Behind the window of a gas meter, a plate has to hide the circuit board while leaving the display and three keys in reach. Everything is centred on the window's axis. The plate rests on four M3 standoffs, 6 mm above the board, at 45° to the horizontal on a 29 mm radius. The display module is 42 x 30 mm and 5 mm high, and only its picture should show. Key buttons 3.5 mm across stand 9.5 mm above the board, on the same radius, one straight down and one 24° to each side. A ring with a 68 mm bore turns round the plate whenever the window cover is screwed on or off. The glass is 11.7 mm above the board. Some 3,000 are used a year.

The plate carries no load beyond its screws, so thin flat sheet will do: 1.21 mm of 5052-H32, laser cut, tumbled and painted blue.

The turning ring sets the outside. At 66 mm across there is 1 mm of air all round, and the standoff holes still have 2.3 mm of metal outside them. The opening is 36 x 22 mm with R1 corners; it covers 3 mm of the display module at each side and 4 mm at top and bottom.

Each button passes through a 4.3 mm hole with 0.4 mm of air round it, so it cannot bind if the board sits slightly off centre. The plate's top lies 7.2 mm above the board. The buttons stand 2.3 mm proud, enough for a fingertip, and stay 2.2 mm short of the glass. Four 3.4 mm holes take the M3 screws.

The part in CadQuery (millimetres):

```python
"""Face plate."""

from math import cos, radians, sin
import cadquery as cq

PLATE_CORNER = 1
STACK_R = 29
BOARD_HOLE = 3.4
KEY_ANGLES = (-114, -90, -66)
KEY_HOLE = 4.3
FACE_D, FACE_T = 66, 1.21
APERTURE = (36, 22)  # of the face plate


def polar(radius, angle):
    return radius * cos(radians(angle)), radius * sin(radians(angle))


def circle_of(radius, count, first=0):
    return [polar(radius, first + 360 * k / count) for k in range(count)]


STACK_PLACES = circle_of(STACK_R, 4, 45)
KEY_PLACES = [polar(STACK_R, angle) for angle in KEY_ANGLES]

aperture = (
    cq.Workplane("XY")
    .rect(*APERTURE)
    .extrude(FACE_T)
    .edges("|Z")
    .fillet(PLATE_CORNER)
)

plate = (
    cq.Workplane("XY")
    .circle(FACE_D / 2)
    .extrude(FACE_T)
    .cut(aperture)
    .cut(cq.Workplane("XY").pushPoints(STACK_PLACES).circle(BOARD_HOLE / 2).extrude(FACE_T))
    .cut(cq.Workplane("XY").pushPoints(KEY_PLACES).circle(KEY_HOLE / 2).extrude(FACE_T))
)

result = plate
```
